Tools bolt to this part at the end of a welding robot's wrist, and it turns up to 300° each way. Build rate is 60 a year.

Heights are from the output face of the last reducer, which is 110 across. The reducer has a 90 pilot, 4 high, and eight clearance holes for M4 on a 102 circle; the screws come from the reducer's side.

At 25 mm the tool face must be ISO 9409-1-50-4-M6: 63 across, four M6 on a 50 circle, a 31.5 centring bore, and a 6 mm pin on the same circle between two screws.

A steel sleeve, 28 outside and 26 inside, is pressed in on the axis from the reducer's side and turns with the flange. A 24 mm torch cable runs through it and on through the tool.

The wrist's housing under the reducer's output has a 3 mm mark on its side, in line with the tool's pin when the axis is at zero. The flange needs a mark to match.

The tool weighs 6 kg, centred 100 mm ahead. Peak torque is 50 N m. Tools are changed and sometimes hit.

Tool changes wear threads and pin hole, and knocks land here first, so I choose C45 steel over aluminium in spite of its weight.

It is a disc 112 across and 21 thick, with a 63 mm boss 4 mm high that forms the standard face. From below, a 90 mm recess 5 deep centres it on the reducer. Above that a 28 mm bore grips the sleeve over 12 mm and ends at a shoulder, so the sleeve can't be pushed through. The 31.5 bore enters from the tool side, 6 deep. Between them the 26 mm way stays open for the cable.

The four M6 threads go right through to the recess and are 20 mm long. Eight M4 threads, 12 deep, hold the reducer. Their shanks stand in clearance holes, so friction carries the torque: at 50 N m that is 50 / 0.051 / 8 = 123 N at each screw. An M4 of class 12.9 clamps with about 6 kN, and holds 600 N even at a friction of 0.1.

The part is turned from both ends. Holes are milled from both sides, the zero mark is drilled into the rim, 5 mm up and in line with the pin, and the part is blackened.

CAD program (CadQuery, mm):

```python
"""Tool flange; z = 0 is the wrist's centre, 183 mm under the reducer's output face, and the tool face looks up."""

import math
import cadquery as cq

PITCH = {4: 0.7}
TAP_DRILL = {4: 3.3}
DRILL_POINT = 118
LEAD_IN = 0.6
MARK_D, MARK_DEEP = 3, 1.5  # witness marks: a pair stands in line when its axis is at zero

WRIST = 208
WAVE_OUTSIDE, WAVE_OUTPUT, WAVE_OUTPUT_PILOT = 110, 33, 90
WAVE_BOLT, WAVE_BOLT_CIRCLE, WAVE_BOLT_COUNT, WAVE_BOLT_START = 4, 102, 8, 22.5
RECESS = 4  # height of the reducer's pilot; the recess that takes it is 1 deeper
J6_SEAT_Z = 150
J6_OUT = J6_SEAT_Z + WAVE_OUTPUT
TOOL_D, TOOL_PILOT, TOOL_PIN, TOOL_BOSS = 63, 31.5, 6, 4  # ISO 9409-1-50-4-M6
TOOL_BOLT, TOOL_BOLT_CIRCLE, TOOL_BOLT_COUNT, TOOL_BOLT_START = 6, 50, 4, 45
J6_SLEEVE = (28, 26)
J6_SLEEVE_SEAT = 12


def turned(outline):
    """The solid of an outline (radius, z) about z."""
    return cq.Workplane("XZ").polyline(outline).close().revolve(360, (0, 0), (0, 1))


def blind_hole(d, depth, drill, drilled_depth):
    """The cutter of a blind hole with its mouth at the origin, down along z."""
    under = [(drill / 2, -depth), (drill / 2, -drilled_depth)] if drill < d else []
    point = drill / 2 / math.tan(math.radians(DRILL_POINT / 2))
    return turned([(0, 0), (d / 2, 0), (d / 2, -depth), *under, (0, -drilled_depth - point)]).val()


TOOL_R, TOOL_FLOOR = WAVE_OUTSIDE / 2 + 1, J6_OUT + RECESS + 1
TOOL_OUTLINE = [
    (TOOL_D / 2 - LEAD_IN, WRIST),
    (TOOL_D / 2, WRIST - LEAD_IN),
    (TOOL_D / 2, WRIST - TOOL_BOSS),
    (TOOL_R - 2, WRIST - TOOL_BOSS),
    (TOOL_R, WRIST - TOOL_BOSS - 2),
    (TOOL_R, J6_OUT),
]
TOOL_TOP_BORE = [
    (TOOL_PILOT / 2 + LEAD_IN, WRIST),
    (TOOL_PILOT / 2, WRIST - LEAD_IN),
    (TOOL_PILOT / 2, WRIST - 6),
    (J6_SLEEVE[1] / 2, WRIST - 6),
]
TOOL_UNDER_BORE = [
    (WAVE_OUTPUT_PILOT / 2 + LEAD_IN, J6_OUT),
    (WAVE_OUTPUT_PILOT / 2, J6_OUT + LEAD_IN),
    (WAVE_OUTPUT_PILOT / 2, TOOL_FLOOR),
    (J6_SLEEVE[0] / 2 + LEAD_IN, TOOL_FLOOR),
    (J6_SLEEVE[0] / 2, TOOL_FLOOR + LEAD_IN),
    (J6_SLEEVE[0] / 2, TOOL_FLOOR + J6_SLEEVE_SEAT),
    (J6_SLEEVE[1] / 2, TOOL_FLOOR + J6_SLEEVE_SEAT),
]

TOOL_HOLES = (
    cq.Workplane("XY", origin=(0, 0, WRIST))
    .polarArray(TOOL_BOLT_CIRCLE / 2, TOOL_BOLT_START, 360, TOOL_BOLT_COUNT)
    .circle(TOOL_BOLT / 2)
    .extrude(TOOL_FLOOR - WRIST)
)

pin_hole = blind_hole(TOOL_PIN, 6, TOOL_PIN - 0.2, 7)
TOOL_PIN_HOLE = cq.Workplane(obj=pin_hole).translate((TOOL_BOLT_CIRCLE / 2, 0, WRIST))

j6_hole = blind_hole(WAVE_BOLT, 12, TAP_DRILL[WAVE_BOLT], 12 + 2 * PITCH[WAVE_BOLT])
TOOL_J6_HOLES = (
    cq.Workplane(cq.Plane((0, 0, J6_OUT), (1, 0, 0), (0, 0, -1)))
    .polarArray(WAVE_BOLT_CIRCLE / 2, WAVE_BOLT_START, 360, WAVE_BOLT_COUNT)
    .eachpoint(lambda loc: j6_hole.moved(loc), useLocalCoordinates=True)
)

mark = blind_hole(MARK_D, MARK_DEEP, MARK_D, MARK_DEEP)
TOOL_MARK = (
    cq.Workplane(obj=mark)
    .rotate((0, 0, 0), (0, 1, 0), 90)
    .translate((TOOL_R, 0, J6_OUT + 5))
)

flange = (
    turned([*TOOL_OUTLINE, *TOOL_UNDER_BORE, *TOOL_TOP_BORE[::-1]])
    .cut(TOOL_HOLES)
    .cut(TOOL_PIN_HOLE)
    .cut(TOOL_J6_HOLES)
    .cut(TOOL_MARK)
)

result = flange
```
